Ten times a year we need the front plate of a needle stage, which moves 50 mm vertically and carries the needle's mounting plate. From the middle of its way face, two vertical roller ways 100 mm long are centred 11 mm up, with their outer sides at ±54 mm and M4 threads at ±50.5 mm, 25 mm apart. One way must be pressed sideways to remove play. The mounting plate fits over edges 125 mm apart and is held by M4 studs on the centreline at ±46.5 mm. A bracket tongue, 22 x 16 x 5 mm, enters the front at the top, and is held by two M3 screws at ±6.7 mm, 46 mm up. Spring loops hang at ±18 mm, 50 mm up. A 3 mm stop pin stands on the centreline, 16 mm up. The needle pushes with up to 28 N, 36 mm in front of the plate. The whole stage overhangs its slide, so mass counts.

The ways set the section: a 10 mm plate with an 8.5 mm lip down each side, 8 mm deep, against which the ways bear. Two M3 set screws in one lip remove the play. Way screws are sunk 4.4 mm, so the mounting plate lies flat.

Milling from 6061 suits ten a year and holds both lips parallel in one set-up. The plate is 125 x 108 mm. Two windows of 37 x 78 mm save 2 x 37 x 78 x 10 mm³ x 2.7 g/cm³ = 0.16 kg, and leave a 14 mm spine for the stop pin. A 5 mm recess takes the bracket's tongue flush. M3 threads at ±18 mm hold posts for the spring loops.

The part in CadQuery (millimetres):

```python
"""Platform."""

import cadquery as cq

CLEAR = {2: 2.4, 2.5: 2.9, 3: 3.4, 4: 4.5, 5: 5.5, 6: 6.6, 8: 9}
CBORE = {2: 4.5, 3: 6, 4: 8}
LEAD_IN = 0.4  # chamfer at the mouth of the stop pin's reamed hole

STAGE_L = 125
STAGE_H = 108
STAGE_T = 10
WAY_H = 8
WAY_PAIR = 18
WAY_HOLE_IN = 3.5
WAY_HOLES = (-37.5, -12.5, 12.5, 37.5)
LIP_W = 8.5
FRONT_LAND = STAGE_L / 2 - LIP_W - WAY_PAIR
PLATFORM_WAY_SHIFT = 11
FRONT_CHANNEL = 18
PIN_D = 3
PRESS = 0.02
HEIGHT_POST_Z = 50
HEIGHT_STOP_Z = 16
HOLDER_W = 22
TONGUE_L = 16
TONGUE_T = 5
TONGUE_SCREWS = (-6.7, 6.7)
PLATE_SCREWS = (-46.5, 46.5)

FRONT_MOVING = FRONT_LAND + WAY_PAIR - WAY_HOLE_IN
PRELOAD_AT, TABLE_SUNK = (-22, 22), 4.4
PLATFORM_WAY_SCREWS = [(x, z + PLATFORM_WAY_SHIFT) for x in (-FRONT_MOVING, FRONT_MOVING) for z in WAY_HOLES]

top = cq.Workplane("XZ", origin=(0, WAY_H, 0))
front = cq.Workplane("XZ", origin=(0, -STAGE_T, 0))
back = cq.Workplane("ZX")
side = cq.Workplane("YZ", origin=(STAGE_L / 2, 0, 0))

channel = top.rect(STAGE_L - 2 * LIP_W, STAGE_H).extrude(WAY_H)

# lightening windows
windows = (
    cq.Workplane("XZ")
    .pushPoints([(-25.5, -6), (25.5, -6)])
    .rect(37, 78)
    .extrude(STAGE_T)
    .edges("|Y")
    .fillet(6)
)

tongue_pocket = (
    cq.Workplane("XZ", origin=(0, TONGUE_T - STAGE_T, 0))
    .center(0, STAGE_H / 2)
    .rect(HOLDER_W + 0.1, 2 * (TONGUE_L + 0.2))
    .extrude(TONGUE_T)
    .edges("|Y")
    .fillet(3)
)

result = (
    top.rect(STAGE_L, STAGE_H)
    .extrude(WAY_H + STAGE_T)
    .cut(channel)
    .cut(windows)
    .cut(tongue_pocket)
    # way screws
    .copyWorkplane(front)
    .pushPoints(PLATFORM_WAY_SCREWS)
    .cboreHole(CLEAR[4], CBORE[4], TABLE_SUNK, STAGE_T)
    # height posts and tongue screws
    .copyWorkplane(front)
    .pushPoints([(x, HEIGHT_POST_Z) for x in (-FRONT_CHANNEL, FRONT_CHANNEL)])
    .hole(3, STAGE_T)
    .copyWorkplane(front)
    .pushPoints([(x, STAGE_H / 2 - TONGUE_L / 2) for x in TONGUE_SCREWS])
    .hole(3, STAGE_T)
    # plate screws
    .copyWorkplane(front)
    .pushPoints([(0, z) for z in PLATE_SCREWS])
    .hole(4, STAGE_T)
    # stop pin
    .copyWorkplane(back)
    .pushPoints([(HEIGHT_STOP_Z, 0)])
    .cskHole(PIN_D - PRESS, PIN_D - PRESS + 2 * LEAD_IN, 90, STAGE_T)
    # preload screws
    .copyWorkplane(side)
    .pushPoints([(WAY_H / 2, z + PLATFORM_WAY_SHIFT) for z in PRELOAD_AT])
    .hole(3, LIP_W)
)
```
